Four long screws hold a servo motor's frame together: front shield, housing and rear shield, all aluminium. Distances are from the motor's mounting face.

- Head seat at 157 mm, at the bottom of a pocket 8.8 mm across and 25 mm deep.
- Clearance holes 5.5 mm.
- M5 threads in the front shield begin at 10.5 mm and run through to the mounting face. Nothing may stand out there.
- The joint must pass 12 Nm by friction at about 43 mm radius.
- The frame heats from 20 to 110 °C.
- 20,000 screws a year.

Friction of 0.15 asks for 12 / (0.043 × 0.15) = 1,860 N, or 465 N a screw. Heat matters more: aluminium outgrows steel by about 11e-6 × 90 = 0.1 %, which adds up to 227 MPa in the thread. With 3 kN of preload, 211 MPa on 14.2 mm², the total of 438 MPa stays below the 640 MPa yield of class 8.8.

At 20,000 a year the screw is headed from 23MnB4 wire, thread rolled, hardened and tempered to that class, and zinc plated. The 4.48 mm shank is the diameter from which an M5 thread is rolled, so the wire needs no turning.

A length of 155 mm puts the tip 2 mm below the mounting face and leaves 8.5 mm in the thread, 1.7 diameters. The rolled thread is 14 mm long, so it doesn't run out inside the boss. The head is 8.5 mm across, and its 4 mm hexagon socket can be reached down the deep pocket.

The model, in FreeCAD:

```python
"""Tie screw. Z = 0 is the seat under the head, 157 mm from the motor's mounting face; the tip points down Z, toward that face."""

import math

import FreeCAD as App
import Part
from FreeCAD import Vector

LEAD_IN = 0.5
TIE_THREAD, TIE_L, TIE_THREAD_L, TIE_SHANK_D, TIE_HEAD, TIE_SOCKET = 5, 155, 14, 4.48, (8.5, 5), (4, 2.8)  # the tips stay 2 under the flange face

(head, high), shank, r = TIE_HEAD, TIE_SHANK_D / 2, TIE_THREAD / 2

thread = Part.makeCylinder(r, TIE_THREAD_L, Vector(0, 0, -TIE_L))
body = Part.makeCylinder(shank, TIE_L - TIE_THREAD_L, Vector(0, 0, TIE_THREAD_L - TIE_L))
cap = Part.makeCylinder(head / 2, high - LEAD_IN)
lead_in = Part.makeCone(head / 2, head / 2 - LEAD_IN, LEAD_IN, Vector(0, 0, high - LEAD_IN))
part = thread.multiFuse([body, cap, lead_in]).removeSplitter()

# Hexagon socket, sized across its flats
corner = TIE_SOCKET[0] / 2 / math.cos(math.radians(30))
points = [Vector(corner * math.cos(math.radians(60 * i)), corner * math.sin(math.radians(60 * i)), high) for i in range(6)]
socket = Part.Face(Part.makePolygon(points + [points[0]])).extrude(Vector(0, 0, -TIE_SOCKET[1]))

result = part.cut(socket)
Part.show(result)
```
